The floor of a toy robot, 100,000 a year, must pass 49 N from a child's lean to the nose wheel. Measured from the ground under its middle (x across, y back, z up, mm), it screws to the body at (±37, −58) and (±40, 58), z 34, meets its rim at z 19.5, and carries the battery box at (1.5 ± 41, ±22) and gear unit at (7, 62.5) and (−36.5, 39.5), z 18.8, the aerial at (24, 80), z 19.6, with its lead clipped at (2, 81), and the steering plate at (±20, −46 and −77), z 20.2. Wheels 36 by 12 turn at (±52, 48.5, 18) and idle on 2.5 mm pins at (±49, −50.5, 21.3), a 32 mm wheel swings 32° from x 0 about (12, −59), on an axle at z 16 whose 6 mm head ends 24.3 mm from there, a 24.6 mm gear turns on the rear axle at x −26, a 66 by 60 door hinges at x 34.5, z 10 and latches on the floor's top at x −39.2, z 12.5, and the motor's end at (15, 46, 33) needs backing in a fall.

So many mounts in one piece, at this volume, mean an injection moulding. I take ABS, which is tough enough for falls. It is a tray with 2 mm walls, its underside 10.5 mm above the ground and its edge at the body's rim. Posts, bosses and lugs all stand upright, above or below the floor, so the mould opens in one direction; only the cross holes for the front pins need slides.

The body's posts are hollow from below, so that a short screw starts at z 32.2 and still reaches the body. The gear's tips come within 5.7 mm of the ground. With 0.7 mm of clearance and a 1.6 mm wall, the bulge round them ends 3.4 mm up.

Two prongs stand behind the motor, each with a gusset 18 mm high. A curved wall beside the steering slot takes the steering axle's end thrust and stops its swing at both ends. The hinge cradles open upward, so the door drops in before the battery box covers them.

The part in build123d (millimetres):

```python
"""Chassis."""

import math
from build123d import *

WALL = 2  # body and chassis
THIN = 1.6  # wall of the bulge and of the steering stop
FINE_DRAFT = 0.6  # degrees, on ribs, grooves and in bores
PILOT, CLEAR, SINK, BOSS = 2.1, 2.9, 5.8, 5.5  # for 2.6 x 8 tapping screws: pilot hole, clearance hole, counterbore and boss
PILOT_DEPTH = 7.2
RIM_Z = 19.5
SKIRT_PLAN = [(65.5, -74.5, 10), (49.5, -74.5), (40.5, -90)], [(55.5, -63.5, 7), (39.5, -63.5), (32.3, -75.9)]
PANEL_PLAN = [(73, -25), (65, -30)], [(59.5, -24.5), (55.5, -27)]
NOSE_PLAN = [(33, -36), (16, -89), (0, -102.5, 13)], [(22, -36), (9.5, -75), (0, -83, 11)]
TAIL_PLAN = [(30, -36), (14, -89), (10, -98.5)], [(22, -36), (10, -75.8), (7.3, -82.2)]
FLOOR_Z = 10.5
FLOOR_TOP = FLOOR_Z + WALL
CHASSIS_EDGE_R, LIP_H = 3, 1.5
WHEEL_D = 36
AXLE_D = 3
STUB_AXLE_D = 2.5
LUG_T = 3
REAR_WHEEL, FRONT_WHEEL = (52, 48.5, WHEEL_D / 2), (49, -50.5, WHEEL_D / 2 + 3.3)  # the front wheels only keep it from tipping
WELL = 14.4, 37
FRONT_POST, REAR_POST, POST_TOP = (37, 58), (40, 58), 34  # screws to the body: x, and how far before or behind y 0
FLOOR_SLOT, AXLE_WINDOW, INSERT_PANEL = (29, -61, 5, 2.5), (60.9, 2.8, 9), (42, -82, -39)
STEER_Y = -59
STEER_D = 32
STEER_SWING = 32
KINGPIN_X = 12
PIVOT_D = 6
STEER_SLOT = 8.7, 35, 3.5  # wide, long, corner: 1 clear of the tyre, which is 32.6 across on its rim
ROLLER_R = 21.5
ROLLER_D = 6
ROLLER_L = 2.8
STOP_OVERRUN = 12.5
GUIDE_Z = 20.2
GUIDE_SCREW_X = 20
GUIDE_SCREW_Y = (-46, -77)
PAD_Z = 18.8  # top of the bosses that carry battery box and gear case
DOOR_X0 = -31.7
DOOR_HALF = 30.2
HINGE_X, HINGE_Z, HINGE_PIN_D, HINGE_PIN_L = 34.5, 10, 2.6, 3
LATCH_HALF = 7
LATCH_X = -39
BAY_X = 1.5
BAY_SCREW = 41, 22
MODULE = 0.5
SHIFT = 0.3
ADDENDUM = 0.9
PINION_Z, WHEEL_Z, FINAL_Z = 10, 36, 48
PINION_W = 6
STAGE_ANGLES = 18, 115, 180  # of each line of centres, from the axle to the motor
CASE_X = -29.3
CASE_DEPTH = 17.8
CASE_FOOT, COVER_FOOT = (7, 62.5), (-36.5, 39.5)  # x, y of their screws
MOTOR_D = 20.1
MOTOR_L = 25
MOTOR_PRONG, MOTOR_PRONG_Y, MOTOR_GUSSET = (3.2, 1.8), 5.2, (20, 1.4, 18)  # behind the motor; the gusset's length, thickness and height
BULGE_X, BULGE_W = -26, 9.4
AERIAL_SCREW = (24, 80)
AERIAL_PAD_Z = 19.6
CLIP_SLOT, CLIP_PRONG, CLIP_L, CLIP_H = 1.15, 1.5, 4, 5.5  # forks that pinch the leads
FLOOR_CLIP = (2, 81)
CUT = Mode.SUBTRACT
KEEP = Mode.INTERSECT
SIDES = 1, -1


def tan(degrees):
    return math.tan(math.radians(degrees))


def polar(r, degrees, about=(0, 0)):
    return about[0] + r * math.cos(math.radians(degrees)), about[1] + r * math.sin(math.radians(degrees))


def level(z):
    return Plane.XY.offset(z)


def rect(x0, x1, y0, y1, r=0):
    return [(x0, y0, r), (x1, y0, r), (x1, y1, r), (x0, y1, r)]


def centred(w, h, r=0, at=(0, 0)):
    return rect(at[0] - w / 2, at[0] + w / 2, at[1] - h / 2, at[1] + h / 2, r)


def handed(points, side):
    return [(side * p[0], *p[1:]) for p in points]


def symmetric(half):
    return [*half, *handed([p for p in half[::-1] if p[0]], -1)]


def shrunk(points, by):
    """The outline moved inward; round corners stay concentric."""
    spots = [Vector(p[0], p[1]) for p in points]
    turn = math.copysign(1, sum(a.cross(b).Z for a, b in zip(spots, spots[1:] + spots[:1])))
    moved = []
    for before, here, after, p in zip(spots[-1:] + spots, spots, spots[1:] + spots[:1], points):
        a, b = (Vector(0, 0, turn).cross(v.normalized()) for v in (here - before, after - here))
        new = here + (a + b) * (by / (1 + a.dot(b)))
        r = p[2] if len(p) > 2 else 0
        moved.append((new.X, new.Y, r and max(r - by * math.copysign(1, turn * a.cross(b).Z), 0.3)))
    return moved


def outline(plane, points):
    """A sketch through corners (x, y) or (x, y, radius)."""
    with BuildSketch(plane) as sketch:
        add(Face(Wire.make_polygon([p[:2] for p in points])))
        rounded = [p for p in points if len(p) > 2 and p[2]]
        for r in sorted({p[2] for p in rounded}):
            fillet([v for v in sketch.vertices() if any(p[2] == r and math.dist(p[:2], (v.X, v.Y)) < 1e-4 for p in rounded)], r)
    return sketch.sketch


def lofted(*sketches):
    with BuildPart() as feature:
        loft(list(sketches), ruled=True)
    return feature.part


def pad(plane, points, height, draft=0):
    """An outline drawn up from the plane, narrowing by the draft."""
    if draft:
        return lofted(outline(plane, points), outline(plane.offset(height), shrunk(points, abs(height) * tan(draft))))
    with BuildPart() as feature:
        extrude(outline(plane, points), height, dir=plane.z_dir)
    return feature.part


def turned(plane, profile, at=(0, 0), start=0, arc=360):
    """A profile (radius, height) revolved about the plane's normal."""
    origin = plane.from_local_coords(at)
    out = plane.from_local_coords(polar(1, start, at)) - origin
    with BuildPart() as feature:
        revolve(outline(Plane(origin, x_dir=out, z_dir=out.cross(plane.z_dir)), profile), Axis(origin, plane.z_dir), arc)
    return feature.part


def post(plane, at, d, height, draft=0):
    """A round boss or hole, d across on the plane and narrowing away from it."""
    return turned(plane, [(0, 0), (d / 2, 0), (d / 2 - abs(height) * tan(draft), height), (0, height)], at)


def pilot(plane, at, depth=PILOT_DEPTH):
    """The hole for a tapping screw, with its lead-in, sunk behind the plane."""
    r = PILOT / 2 + 0.04
    return turned(plane, [(0, 0), (r + 0.3, 0), (r, -0.4), (r - depth * tan(FINE_DRAFT), -depth), (0, -depth)], at)


def screw_boss(plane, at, height):
    """A boss that ends on the plane and spreads to its root behind it."""
    return post(plane, at, BOSS, -height, -FINE_DRAFT)


def lead_clip(plane, at, turn=0):
    """Two prongs between which leads are pressed; they run along the plane's x, turned by so much."""
    foot = Plane(plane.location * Location((*at, 0), turn))
    near, far = CLIP_SLOT / 2, CLIP_SLOT / 2 + CLIP_PRONG
    return [pad(foot, rect(-CLIP_L / 2, CLIP_L / 2, side * near, side * far), CLIP_H, FINE_DRAFT) for side in SIDES]


def chassis_screws(rear):
    x, y = REAR_POST if rear else FRONT_POST
    return [(side * x, -y) for side in SIDES]


def across_y(profile, half=20):
    return pad(Plane.XZ.offset(-half), profile, 2 * half)


def chassis_plan():
    (cx, cy, cr), notch, nose = SKIRT_PLAN[0]
    side = [(cx + 0.8, -29.2, 1), (*PANEL_PLAN[0][0], 3.2)]
    front = [(14.8, nose[1], 5), (*nose, 3.2), (*notch, 2), (cx, cy, cr), *side]
    rear = [(x, -y, r) for x, y, r in front[:0:-1]]
    return symmetric([NOSE_PLAN[0][-1], *front, *rear, (13.6, -nose[1], 1), (TAIL_PLAN[0][-1][0], -TAIL_PLAN[0][-1][1], 3.2)])


def chassis_form(inset):
    """The tray, with the bulge under the axle gear."""
    plan, z, edge = shrunk(chassis_plan(), 0.3 + inset), FLOOR_Z + inset, CHASSIS_EDGE_R - 0.5 - inset
    r = gear_tip(FINAL_Z) + 0.7 + THIN - 0.8 * inset
    with BuildPart() as tray:
        add(pad(level(RIM_Z + inset), plan, z - RIM_Z - inset, 1.5))
        if not inset:
            fillet(tray.faces().sort_by(Axis.Z)[0].edges(), edge)
        w = BULGE_W / 2 - 0.8 * inset
        add(turned(Plane.YZ.offset(BULGE_X), [(0, -w - 0.3), (r, -w), (r, w), (0, w + 0.3)], REAR_WHEEL[1:], start=190, arc=160) & pad(level(0), centred(200, 200), z + 1))
    return tray.part


def steering_slot(plane, depth, about=(0, 0)):
    """The room that the steering wheel sweeps, straight and swung."""
    (wide, long, r), kingpin = STEER_SLOT, (KINGPIN_X - about[0], STEER_Y - about[1])
    with BuildSketch(plane) as slot:
        for swing in (0, STEER_SWING / 2, STEER_SWING):
            with Locations(Location(kingpin, swing)), Locations((-KINGPIN_X, 0)):
                RectangleRounded(wide, long, r)
        for x, y, width in ((KINGPIN_X, 0, wide), *((KINGPIN_X + wide / 2 - r, side * (long / 2 - r), 2 * r) for side in SIDES)):
            with BuildLine(mode=Mode.PRIVATE) as path:
                CenterArc(kingpin, math.hypot(x, y), math.degrees(math.atan2(y, -x)), STEER_SWING)
            SlotArc(path.wire(), width + 0.1)
    with BuildPart() as room:
        extrude(slot.sketch, depth)
    return room.part


def post_screws():
    return [*chassis_screws(False), *((x, -y) for x, y in chassis_screws(True))]


def bay_screws():
    return [(BAY_X + sx * BAY_SCREW[0], sy * BAY_SCREW[1]) for sx in SIDES for sy in SIDES]


def guide_screws():
    return [(side * GUIDE_SCREW_X, y) for y in GUIDE_SCREW_Y for side in SIDES]


def post_wells():
    return [turned(Plane.XY, [(0, FLOOR_Z), (SINK / 2 + 0.2, FLOOR_Z), (SINK / 2 - 0.1, POST_TOP - 1.8), (CLEAR / 2, POST_TOP - 1.8), (CLEAR / 2, POST_TOP), (0, POST_TOP)], at) for at in post_screws()]


def hinge_cradles():
    r = HINGE_PIN_D / 2 + 0.12
    return [pad(Plane.XZ.offset(side * DOOR_HALF), [(HINGE_X - r, HINGE_Z - r, r - 0.1), (HINGE_X + r, HINGE_Z - r, r - 0.1), (HINGE_X + r, FLOOR_TOP), (HINGE_X - r, FLOOR_TOP)], side * (HINGE_PIN_L + 0.2)) for side in SIDES]


def lug_hollows():
    """They core out the door's hinge lugs from inside."""
    return [pad(level(FLOOR_TOP), centred(4.6, 1.8, 0.6, (HINGE_X - 5.2, side * (DOOR_HALF + 2.6))), HINGE_Z - 1.2 - FLOOR_TOP, 2) for side in SIDES]


def stub_axle_hole(side, length):
    """Clear in the outer lug and tight in the inner one, each with a lead-in."""
    x, y, z = FRONT_WHEEL
    inner, outer, tight, clear = x - WELL[0] / 2, x + WELL[0] / 2 + LUG_T, STUB_AXLE_D / 2 - 0.02, STUB_AXLE_D / 2 + 0.08
    profile = [(0, inner - LUG_T - 1), (tight, inner - LUG_T - 1), (tight, inner - 0.6), (clear, inner - 0.2), (clear, outer - 0.5), (clear + 0.2, outer - 0.15), (clear + 0.2, outer + length), (0, outer + length)]
    return turned(Plane.YZ, [(r, side * u) for r, u in profile], (y, z))


def rim_rib(reach, y):
    """A rib on the side wall whose tip enters the body's rim."""
    profile = [(reach - 7, FLOOR_TOP), (reach - 1.5, FLOOR_TOP), (reach - 1.5, RIM_Z), (reach - 2.7, RIM_Z), (reach - 2.7, RIM_Z + LIP_H), (reach - 3.4, RIM_Z + LIP_H + 1), (reach - 5, RIM_Z + LIP_H + 1)]
    return pad(Plane.XZ.offset(-y - 1), profile, 2) & pad(level(FLOOR_TOP), centred(20, 1.4, at=(reach, y)), RIM_Z, FINE_DRAFT)


def gear_shift(teeth):
    return SHIFT if teeth == PINION_Z else -SHIFT


def gear_tip(teeth):
    return MODULE * (teeth / 2 + gear_shift(teeth) + ADDENDUM)


def gear_centres():
    """Axle, second pin, first pin and motor."""
    spots = [(0, 0)]
    for teeth, angle in zip((FINAL_Z, WHEEL_Z, WHEEL_Z), STAGE_ANGLES):
        spots.append(polar(MODULE * (teeth + PINION_Z) / 2, angle, spots[-1]))
    return spots


GEAR_SEATS = 0.8, 0.3, 0.3 + PINION_W, CASE_DEPTH + 1.5  # axle gear, second gear, first gear, motor's face

top, under = level(FLOOR_TOP), level(FLOOR_Z)
axle_z, kingpin = STEER_D / 2, (KINGPIN_X, STEER_Y)
motor_y, motor_z = (axle + motor for axle, motor in zip(REAR_WHEEL[1:], gear_centres()[3]))
motor_end = CASE_X + GEAR_SEATS[3] + MOTOR_L
with BuildPart() as chassis:
    add(chassis_form(0))
    add(chassis_form(WALL), mode=CUT)
    # posts for the body's screws, and ribs that centre its rim
    add([post(top, at, SINK + 3.4, POST_TOP - FLOOR_TOP, FINE_DRAFT) for at in post_screws()])
    add([Rot(0, 0, turn + back) * rim_rib(reach, side * at) for turn, reach, at in ((0, PANEL_PLAN[0][0][0], 15), (90, -SKIRT_PLAN[0][2][1], 34)) for back in (0, 180) for side in SIDES])
    # bosses for battery box, gear case, aerial and steering guide
    bosses = [*((at, PAD_Z) for at in (*bay_screws(), CASE_FOOT, COVER_FOOT)), (AERIAL_SCREW, AERIAL_PAD_Z), *((at, GUIDE_Z) for at in guide_screws())]
    add([screw_boss(level(z), at, z - FLOOR_TOP) for at, z in bosses])
    add([pilot(level(z), at, min(z - FLOOR_Z - 1.3, 10)) for at, z in bosses], mode=CUT)
    # two prongs behind the motor, with gussets that keep it in mesh when the robot falls on its side
    add([pad(top, centred(*MOTOR_PRONG, at=(motor_end + 1.4, motor_y + side * MOTOR_PRONG_Y)), motor_z + 2 - FLOOR_TOP, FINE_DRAFT) for side in SIDES])
    (long, thick, high), heel, flank = MOTOR_GUSSET, motor_end + 1, MOTOR_PRONG_Y + MOTOR_PRONG[1] / 2
    with BuildPart():
        add([pad(top, rect(heel, heel + long, motor_y + side * (flank - thick), motor_y + side * flank), high, FINE_DRAFT) for side in SIDES])
        add(across_y([(heel, FLOOR_TOP), (heel + long, FLOOR_TOP), (heel + long, FLOOR_TOP + 1), (heel, FLOOR_TOP + high)], motor_y + MOTOR_D), mode=KEEP)
    add(lead_clip(top, FLOOR_CLIP))
    # the steering pivot's cup, and a wall for the axle's end thrust with a stop at each end
    rest, cup, tip = axle_z - AXLE_D / 2 - 0.15, PIVOT_D / 2 + 0.15, math.hypot(ROLLER_R + ROLLER_L - 0.3, ROLLER_D / 2) + 0.3
    arc = lambda r0, r1: turned(Plane.XY, [(r0, FLOOR_TOP), (r1 + 0.1, FLOOR_TOP), (r1, GUIDE_Z - 1.5), (r0 + 0.1, GUIDE_Z - 1.5)], kingpin, 180 - STOP_OVERRUN, STEER_SWING + 2 * STOP_OVERRUN)
    add(turned(Plane.XY, [(cup, FLOOR_TOP), (cup + 1.5, FLOOR_TOP), (cup + 1.4, rest), (cup + 0.05, rest)], kingpin))
    with BuildPart():
        add(arc(ROLLER_R + 1.1, tip + THIN))
        swept = [kingpin, polar(40, 180, kingpin), polar(40, 180 + STEER_SWING, kingpin)]
        add(pad(top, shrunk(swept, 0.02 - ROLLER_D / 2), 10, -FINE_DRAFT) & post(top, kingpin, 2 * tip - 0.1, 10, -FINE_DRAFT), mode=CUT)
    # the lugs for the front wheels' axles
    x, y, z = FRONT_WHEEL
    lugs = rect(x - WELL[0] / 2 - LUG_T, x - WELL[0] / 2, y - 7, y + 3.5), rect(x + WELL[0] / 2, x + WELL[0] / 2 + LUG_T, y - 3.5, y + 3.5)
    add([pad(top, handed(lug, side), z + 3.4 - FLOOR_TOP, FINE_DRAFT) for lug in lugs for side in SIDES])
    add([stub_axle_hole(side, 1) for side in SIDES], mode=CUT)
    # the door's hinge lugs under the floor
    add([pad(under, centred(13, 4.6, 1.5, (HINGE_X - 2.5, side * (DOOR_HALF + 2.6))), HINGE_Z - HINGE_PIN_D - 0.1 - FLOOR_Z, 5) for side in SIDES])
    # openings: wheel wells, steering slot, door with the latch's notch, two small slots and the front axles' windows
    with BuildSketch(under.offset(-0.01)):
        with Locations(*[(side * at[0], at[1]) for at in (FRONT_WHEEL, REAR_WHEEL) for side in SIDES]):
            RectangleRounded(*WELL, 1)
        with Locations(*[(side * FLOOR_SLOT[0], FLOOR_SLOT[1]) for side in SIDES]):
            Rectangle(*FLOOR_SLOT[2:])
        with Locations(*[(side * AXLE_WINDOW[0], y) for side in SIDES]):
            Rectangle(*AXLE_WINDOW[1:])
        add(outline(Plane.XY, rect(DOOR_X0 - 0.3, HINGE_X + 1.8, -DOOR_HALF - 0.3, DOOR_HALF + 0.3)))
        add(outline(Plane.XY, rect(LATCH_X - 0.2, DOOR_X0 + 2, -LATCH_HALF - 0.8, LATCH_HALF + 0.8, 0.7)))
    extrude(amount=WALL + 0.01, mode=CUT)
    add([steering_slot(under, WALL), *hinge_cradles(), *lug_hollows(), *post_wells()], mode=CUT)
    panel = rect(-INSERT_PANEL[0] / 2, INSERT_PANEL[0] / 2, *INSERT_PANEL[1:])
    add(pad(under, panel, 0.3) - pad(under, shrunk(panel, 0.8), 0.3), mode=CUT)

result = chassis.part
```
